A 15 kg battery lies on a foam mat in a vehicle's bay, and two of these hold it. Datum: the top of the tray under the mat, at the battery's middle; x runs along the battery.

- Battery: 310 (x) × 140 × 155 mm high, in a steel case; the top and bottom edges of its ends are rounded to 3 mm.
- The 5 mm mat must stay squeezed to 3.5 mm.
- M6 threads in the floor lie at x = ±174, 52 mm to either side of the middle.
- Plugs stand out from the battery's ends up to 34 mm from the middle line, on the side of one strap, and have to come out with the straps in place.
- The bay's walls are at x = ±203.
- Bumps may throw the battery up with its own weight, 150 N on the pair. Along x it may shift by 1 mm at most.
- It comes off with one hand tool when the battery is changed.
- Needed: 240 a year.

Webbing would stretch and let the foam recover, so I use a rigid hoop with a fixed height. It is 3 mm galvanised steel, laser-cut and bent four times into a hat shape; the feet are bent first.

The underside of the top is 158.5 mm above the tray: 155 for the battery and 3.5 for the squeezed foam. Screwing the feet down sets the squeeze by itself, with no torque to judge. The legs stand 0.5 mm off each end of the battery, which limits its shift.

At 30 mm wide and 52 from the middle, the strap covers 37 to 67 mm. It clears the plugs by 3 mm and stays on the battery. One M6 screw in each foot holds it.

Thrown up, the battery puts 75 N on each strap. The squeezed foam pushes too, with at least the battery's weight, or the mat would sink to 3.5 mm without a strap. That makes 150 N or more on each. Taken as a simple beam, that is 150 × 313 / 8 = 5.9 N m, or 130 MPa, close to the 140 MPa or so at which soft galvanised sheet may yield.

The stiff case bears at its ends, though, beside the legs, so the foot is strained most, at its screw 17 mm from the leg's middle. There 150 N on the strap gives 75 × 17 = 1.3 N m on the 23.4 mm of steel beside the hole, or 36 MPa. The foam's push at 3.5 mm is not known yet and must be measured. It may be 850 N at most: each strap then carries 500 N, and its feet see 121 MPa.

CAD program (FreeCAD, mm):

```python
"""Battery strap. Origin: the top of the tray, at the strap's own middle, 52 across from the battery's."""

import FreeCAD as App
import Part
from FreeCAD import Vector

BAY_HOLE_X = 174
BATTERY, BATTERY_PLAY, BATTERY_STRAP_W, BATTERY_STRAP_T = (310, 140, 155), 0.5, 30, 3
MAT_FITTED = 3.5
CLEAR = {3: 3.4, 4: 4.5, 5: 5.5, 6: 6.6, 8: 9, 10: 11, 12: 13.5}
NORMAL = Vector(0, -1, 0)


def bent(path, t):
    """The section of sheet t thick whose middle follows path, with an inner radius of t."""
    p = [Vector(x, 0, z) for x, z in path]
    ways = [(b - a).normalize() for a, b in zip(p, p[1:])]
    normals = [NORMAL.cross(w) for w in ways]
    faces, starts, ends = [], [], []
    for side in (1, -1):
        edges = []
        start = p[0] + normals[0] * (side * t / 2)
        starts.append(start)
        for k in range(1, len(p) - 1):
            before, after = normals[k - 1], normals[k]
            turn = 1 if ways[k - 1].cross(ways[k]).dot(NORMAL) > 0 else -1
            mitre = before + after
            # both faces of the sheet bend about the same centre
            centre = p[k] + mitre * (turn * 1.5 * t / (1 + before.dot(after)))
            mitre.normalize()
            r = t if side == turn else 2 * t
            a, m, b = [centre - n * (turn * r) for n in (before, mitre, after)]
            edges += [Part.LineSegment(start, a).toShape(), Part.Arc(a, m, b).toShape()]
            start = b
        end = p[-1] + normals[-1] * (side * t / 2)
        edges.append(Part.LineSegment(start, end).toShape())
        ends.append(end)
        faces.append(edges)
    outline = faces[0] + [Part.LineSegment(*ends).toShape()] + faces[1][::-1] + [Part.LineSegment(*starts).toShape()]
    return Part.Face(Part.Wire(outline))


SIDES = (1, -1)
STRAP_LEG_X = (BATTERY[0] + BATTERY_STRAP_T) / 2 + BATTERY_PLAY
STRAP_HALF = [(BAY_HOLE_X + 12, BATTERY_STRAP_T / 2), (STRAP_LEG_X, BATTERY_STRAP_T / 2), (STRAP_LEG_X, MAT_FITTED + BATTERY[2] + BATTERY_STRAP_T / 2)]
STRAP_PATH = [(-x, z) for x, z in STRAP_HALF] + STRAP_HALF[::-1]

section = bent(STRAP_PATH, BATTERY_STRAP_T).translated(Vector(0, -BATTERY_STRAP_W / 2, 0))
strap = section.extrude(Vector(0, BATTERY_STRAP_W, 0))
for s in SIDES:
    strap = strap.cut(Part.makeCylinder(CLEAR[6] / 2, BATTERY_STRAP_T, Vector(s * BAY_HOLE_X, 0, 0)))

result = strap
Part.show(result)
```
